- Magnetic core of the rotor in a two-pole induction motor that drives a helium scroll compressor.
- Datum: the shaft's axis and the core's lower face.
- Shaft seat: 32.04 across, plain, without a keyway.
- Stator: bore 96, 130 high, level with the rotor. The motor needs an air gap of 0.5.
- Cage: 28 drawn copper bars, pushed in endwise. Each is drop-shaped: a round of 3.8 at radius 39 and one of 5.0 at radius 44, joined by tangents.
- Copper end rings bear on both end faces with a spigot 73.6 across.
- Load: 18 N m, at the peak 45, at 3,500 rpm.
- Surroundings: helium and oil mist, up to 110 °C.
- 1,200 a year.

The core carries the motor's flux and passes its torque to the shaft. Solid steel would heat up from eddy currents as the stator's teeth sweep past, so it is a stack of 0.5 mm electrical steel. That makes 260 sheets a rotor and 312,000 a year, which pays for a stamping die. The die also interlocks them.

The slots are the bars' shape with 0.2 more on each diameter, so the bars slide in. They are wider outside than inside, which keeps the teeth between them about 4.7 wide. Each slot is closed by 0.9 of steel, which keeps its bar in at speed.

The outside is 95, for the 0.5 gap. The bore is 32, so shrinking gives 0.04 of interference. At the peak the seat passes 45,000 / 16 / (π × 32 × 130) = 0.22 MPa of shear, which friction carries without a key.

Bore and outside are ground true to each other.

CAD program (FreeCAD, mm):

```python
"""Rotor core."""

import math
import FreeCAD as App
import Part
from FreeCAD import Vector

Z = Vector(0, 0, 1)


class STATOR:
    low = 114
    top = 244


STACK = STATOR.top - STATOR.low


class ROTOR:
    d = 95
    bars = 28
    head = 5.2
    head_r = 44
    root = 4
    root_r = 39


class SHAFT:
    seat = 32


def rod(d, z0, z1):
    """Round step along z."""
    return Part.makeCylinder(d / 2, z1 - z0, Vector(0, 0, z0))


def drop_shape(near, near_d, far, far_d):
    """Two circles on the x axis, joined by their tangents."""
    slope = math.asin((far_d - near_d) / 2 / (far - near))
    a, b = (Vector(x - d / 2 * math.sin(slope), d / 2 * math.cos(slope), 0) for x, d in ((near, near_d), (far, far_d)))
    c, d = Vector(b.x, -b.y, 0), Vector(a.x, -a.y, 0)
    section = Part.Wire([
        Part.LineSegment(a, b).toShape(),
        Part.Arc(b, Vector(far + far_d / 2, 0, 0), c).toShape(),
        Part.LineSegment(c, d).toShape(),
        Part.Arc(d, Vector(near - near_d / 2, 0, 0), a).toShape(),
    ])
    return Part.Face(section)


def rotor_slot():
    """Drop-shaped, so that the teeth between the slots are parallel."""
    return drop_shape(ROTOR.root_r, ROTOR.root, ROTOR.head_r, ROTOR.head)


stock = 0.0

part = rod(ROTOR.d + 2 * stock, 0, STACK)
part = part.cut(rod(SHAFT.seat - 2 * stock, 0, STACK))
slot = rotor_slot().extrude(Z * STACK)
part = part.cut([slot.rotated(Vector(0, 0, 0), Z, i * 360 / ROTOR.bars) for i in range(ROTOR.bars)])

result = part
Part.show(result)
```
